This part joins a palletizing robot's swivel reducer to its turntable, carries the swivel motor and encloses the gear pair; 300 are needed a year. Heights are from the reducer's upper flange face, angles from straight ahead: the reducer has a 394 mm spigot 21 high, sixteen M12 threads on 420 mm, the first at 11.25° and one of them out of reach under the motor, and a 12 mm pin hole at radius 210 and 180°; the turntable sits at 105 on a ring with twelve M16 bolts at radius 298, in threes 22.5° apart about 0, 90, 180 and 270°, and has two 12 mm pin holes at the same radius, at 101° and 281°; the motor, 180 mm square with a 114.3 spigot and M12 bolts on 200, stands at 119, its axis at radius 155 and −18°. Inside, a 247.5 mm gear meshes with a pinion of 72.5 mm in grease, round a fixed 100 mm tube; the case passes up to 9,200 N m, and at the end of travel it must push a sliding dog, whose finger spans radius 232 outward at heights 24 to 77, with about 127 kN.

The case has to be a housing, a torque path and a hammer at once, so I cast it in ductile iron and mill only the faces and seats.

A skirt 452 mm across stands on the reducer's flange, and a 640 mm disc spreads out to the turntable's bolts. Fifteen long M12 screws run down inside the skirt's wall. At 60 kN each and 0.15 friction on 210 mm radius they hold 28 kN m, well over the peak. The skirt's bore leaves the pinion a little over 2 mm.

The disc's middle is sunk 5 mm, so only the outer ring is faced for the turntable. The motor gets its own raised pad with a pilot bore and an O-ring groove, and a lip seal's seat closes the grease room round the tube.

The stop lug grows from both skirt and disc, opposite the front. It is about 47 mm wide and 58 high at the skirt, which gives 127 kN / 2,750 mm² = 46 MPa in shear even without the disc's help. The finger pushes about 25 mm out from the skirt, so the root also bends: 127 kN × 25 mm / 21,400 mm³ = 148 MPa, again without the disc. That governs, and ductile iron, which yields at 250 MPa or more, bears it.

CAD program (FreeCAD, mm):

```python
"""Gear case. The reducer's upper flange face lies at z = 200, and +x points straight ahead."""

import math
import FreeCAD as App
import Part
from FreeCAD import Vector

UP, DOWN = 1, -1
DRAFT = 1
LEAD_IN = 0.8
PITCH = {12: 1.75}
CLEARANCE = {12: 13.5}


def polar(radius, angle, about=(0, 0)):
    return (about[0] + radius * math.cos(math.radians(angle)), about[1] + radius * math.sin(math.radians(angle)))


def circle_of(count, pcd, start=0, about=(0, 0)):
    return [polar(pcd / 2, start + 360 * k / count, about) for k in range(count)]


def rectangle(x0, x1, y0, y1, r):
    return [(x0, y0, r), (x1, y0, r), (x1, y1, r), (x0, y1, r)]


SWIVEL_LUG = (270, 222, 6)
SWIVEL_FLANGE = (170, 200)
SWIVEL_CASE_D = 394
CASE_PATTERN, CASE_SEAT, CASE_DOWEL = circle_of(16, 420, 11.25), 288, (-210, 0)
CASE_BOLTS = CASE_PATTERN[:-1]  # the last place lies under the motor
TUBE_D = 100
MODULE = 2.5
GEAR_TEETH = 97
PINION_TEETH = 27
MESH_ANGLE = -18
SWIVEL_MOTOR = polar(MODULE * (GEAR_TEETH + PINION_TEETH) / 2, MESH_ANGLE)
CASE_D, CASE_TOP, CASE_UNDER, CASE_RING, CASE_SKIRT_D = 640, 305, 280, 550, 452
SWIVEL_PAD, CASE_PORTS = 319, [(-155, -40), (130, 100)]
DECK_BOLTS = [polar(298, a + b) for a in (0, 90, 180, 270) for b in (-22.5, 0, 22.5)]
DECK_DOWELS = circle_of(2, 596, 101)
MOTOR_PILOT = 114.3
MOTOR_PCD = 200
O_GROOVE = (122.3, 2.3)
TUBE_SEAL = (100, 120, 10)


def outline(path, z, inset=0.0):
    """A wire at height z, counter-clockwise, with rounded corners (x, y, r)."""
    arcs = []
    for before, p, after in zip(path[-1:] + path, path, path[1:] + path[:1]):
        corner = Vector(p[0], p[1], z)
        back = (Vector(before[0], before[1], z) - corner).normalize()
        ahead = (Vector(after[0], after[1], z) - corner).normalize()
        inward = back + ahead
        centre = corner + inward * (p[2] / back.cross(ahead).Length)
        radius = p[2] - inset
        inward.normalize()
        arcs.append(Part.Arc(centre + Vector(-back.y, back.x, 0) * radius,
                             centre - inward * radius,
                             centre + Vector(ahead.y, -ahead.x, 0) * radius).toShape())
    edges = []
    for arc, after in zip(arcs, arcs[1:] + arcs[:1]):
        start = arc.valueAt(arc.LastParameter)
        end = after.valueAt(after.FirstParameter)
        edges += [arc, Part.LineSegment(start, end).toShape()]
    return Part.Wire(edges)


def slab(path, parting, end):
    """An outline extruded from the parting to end, with draft away from the parting."""
    inset = abs(end - parting) * math.tan(math.radians(DRAFT))
    return Part.makeLoft([outline(path, parting), outline(path, end, inset)], True, True)


def boss(at, d, z0, z1, draft=DRAFT):
    """A round boss, d across at z0, that narrows toward z1."""
    height = abs(z1 - z0)
    return Part.makeCone(d / 2, d / 2 - height * math.tan(math.radians(draft)), height,
                         Vector(at[0], at[1], z0), Vector(0, 0, UP if z1 > z0 else DOWN))


def wedge(inner, outer, half_angle):
    """An outline on +x whose sides point at the z axis."""
    slope = math.tan(math.radians(half_angle))
    return [(x, side * x * slope, 5) for x, side in ((inner, -1), (outer, -1), (outer, 1), (inner, 1))]


def bores(kind, d, depth, points, level, along=DOWN, through=True):
    """What machined holes take away, drill points and lead-ins included: "drill", "ream", "tap" (d is the thread's size), "sink" (a flat counterbore) or "seat" (a fitting one, with a lead-in)."""
    r = d / 2
    if kind in ("ream", "seat"):
        profile = [(0, -1), (r + LEAD_IN, -1), (r + LEAD_IN, 0), (r, LEAD_IN), (r, depth)]
    else:
        profile = [(0, -1), (r, -1), (r, depth)]
    if through:
        profile += [(0, depth)]
    else:
        if kind == "tap":
            drill, drilled_depth = round(d - PITCH[d] + 0.001, 1), depth + 3 * PITCH[d]
        else:
            drill, drilled_depth = d - 0.3, depth + 0.5
        profile += [(drill / 2, depth), (drill / 2, drilled_depth), (0, drilled_depth + 0.3 * drill)]
    solids = []
    for x, y in points:
        corners = [Vector(x + u, y, level + along * v) for u, v in profile]
        face = Part.Face(Part.makePolygon(corners + corners[:1]))
        solids.append(face.revolve(Vector(x, y, level), Vector(0, 0, 1), 360))
    return solids


CASE_WEB, CASE_MOTOR_BOLTS = CASE_TOP - 5, circle_of(4, MOTOR_PCD, 45, SWIVEL_MOTOR)
CASE_CLAMPS = bores("tap", 10, CASE_WEB - CASE_UNDER - 4, CASE_PORTS, CASE_WEB)
CASE_HOLES = [*bores("drill", CLEARANCE[12], CASE_SEAT - SWIVEL_FLANGE[1] + 1, CASE_BOLTS, CASE_SEAT),
              *bores("tap", 16, CASE_TOP - CASE_UNDER, DECK_BOLTS, CASE_TOP),
              *bores("tap", 12, 21, CASE_MOTOR_BOLTS, SWIVEL_PAD, through=False),
              *bores("ream", 12, 14, DECK_DOWELS, CASE_TOP, through=False),
              *bores("ream", 12, 14, [CASE_DOWEL], SWIVEL_FLANGE[1], UP, False)]
# Pilot bore with its O-ring groove.
MOTOR_BORE = bores("seat", MOTOR_PILOT, SWIVEL_PAD - CASE_UNDER - O_GROOVE[1], [SWIVEL_MOTOR], SWIVEL_PAD - O_GROOVE[1])
CASE_SEATS = [*bores("sink", *O_GROOVE, [SWIVEL_MOTOR], SWIVEL_PAD),
              *bores("sink", 20, CASE_TOP - CASE_SEAT, CASE_BOLTS[1:-1], CASE_TOP),
              *bores("sink", 20, SWIVEL_PAD - CASE_SEAT, [CASE_BOLTS[0], CASE_BOLTS[-1]], SWIVEL_PAD),
              *bores("seat", TUBE_SEAL[1], TUBE_SEAL[2], [(0, 0)], CASE_WEB),
              *bores("seat", SWIVEL_CASE_D, 24, [(0, 0)], SWIVEL_FLANGE[1], UP)]


def gear_case_casting():
    mx, my = SWIVEL_MOTOR
    case = boss((0, 0), CASE_D, CASE_UNDER, CASE_TOP)
    case = case.cut(boss((0, 0), CASE_RING, CASE_TOP + 10, CASE_WEB, 5))
    pad = slab(rectangle(mx - 84, mx + 92, my - 92, my + 92, 20), CASE_WEB - 1, SWIVEL_PAD)
    skirt = boss((0, 0), CASE_SKIRT_D, CASE_UNDER, SWIVEL_FLANGE[1])
    lug = slab(wedge(CASE_SKIRT_D / 2 - 15, SWIVEL_LUG[0], SWIVEL_LUG[2]), CASE_UNDER, SWIVEL_LUG[1])
    lug.rotate(Vector(0, 0, 0), Vector(0, 0, 1), 180)
    for part in (pad, skirt, lug):
        case = case.fuse(part).removeSplitter()
    case = case.cut(boss((0, 0), SWIVEL_CASE_D - 4, SWIVEL_FLANGE[1] - 10, CASE_UNDER + 4))
    return case.cut(boss((0, 0), TUBE_D + 8, CASE_TOP + 10, CASE_UNDER))


case = gear_case_casting()
for holes in (MOTOR_BORE, CASE_SEATS, CASE_HOLES + CASE_CLAMPS):
    case = case.cut(holes)

result = case.removeSplitter()
Part.show(result)
```
